Steel plates are pushed to the centre of a beam assembly machine by free-turning rollers, which bear on plate edges or faces while the plate moves past.

- The roller turns on two sealed ball bearings, 30 x 62 x 16, on a fixed 30 mm stud. Their outer rings are pressed into the roller.
- The inner rings, with a 16 mm spacer between them, fill 48 mm between two 38 mm shoulders.
- Radial load: up to 14.5 kN, on a plate edge as thin as 6 mm.
- The arm that holds the stud reaches 30 mm from the axis toward the work. The tread must stand clear of it.
- The next roller's axis can come as near as 91 mm.
- Surroundings: mill scale, dust and spatter; plate speed about 6 m/min.
- Needed: 480 a year.

The diameter is caught between two neighbours. The tread must pass the arm's 30 mm, and two rollers 91 mm apart must not touch. At 90 mm the tread stands 15 mm proud of the arm and still leaves 1 mm to the next roller. It also leaves a 14 mm wall around the bearings.

The width is 48 mm, equal to the inner-ring stack. A bearing seat is bored 16 deep from each end, and a 55 mm bore between them leaves a shoulder for both outer rings. The seats are slightly under 62 mm, because the outer rings turn under load and would creep in a loose fit.

With 14.5 kN on a 6 mm edge, the line load is 2.4 kN/mm. A soft tread would groove, so the roller is turned from 42CrMo4 tube, hardened on the tread, and ground there and in the seats.

The part in CadQuery (millimetres):

```python
"""Centring roller."""

import cadquery as cq

NIP = 0.025  # N7 seat for an outer ring that turns under a heavy load
B6206 = (30, 62, 16)
CENTRE_D = 90
CENTRE_W = 48
EDGE = 1

_, outside, w = B6206

# A seat at each end, with a shoulder between them for the outer rings.
body = (
    cq.Workplane("XY")
    .circle(CENTRE_D / 2)
    .extrude(CENTRE_W)
    .faces(">Z")
    .workplane()
    .cboreHole(outside - 7, outside - NIP, w)
    .faces("<Z")
    .workplane()
    .hole(outside - NIP, w)
)

# Free corners are chamfered by EDGE.
result = (
    body.faces("<Z or >Z")
    .edges()
    .chamfer(EDGE)
    .edges(cq.selectors.RadiusNthSelector(0))
    .chamfer(EDGE)
)
```
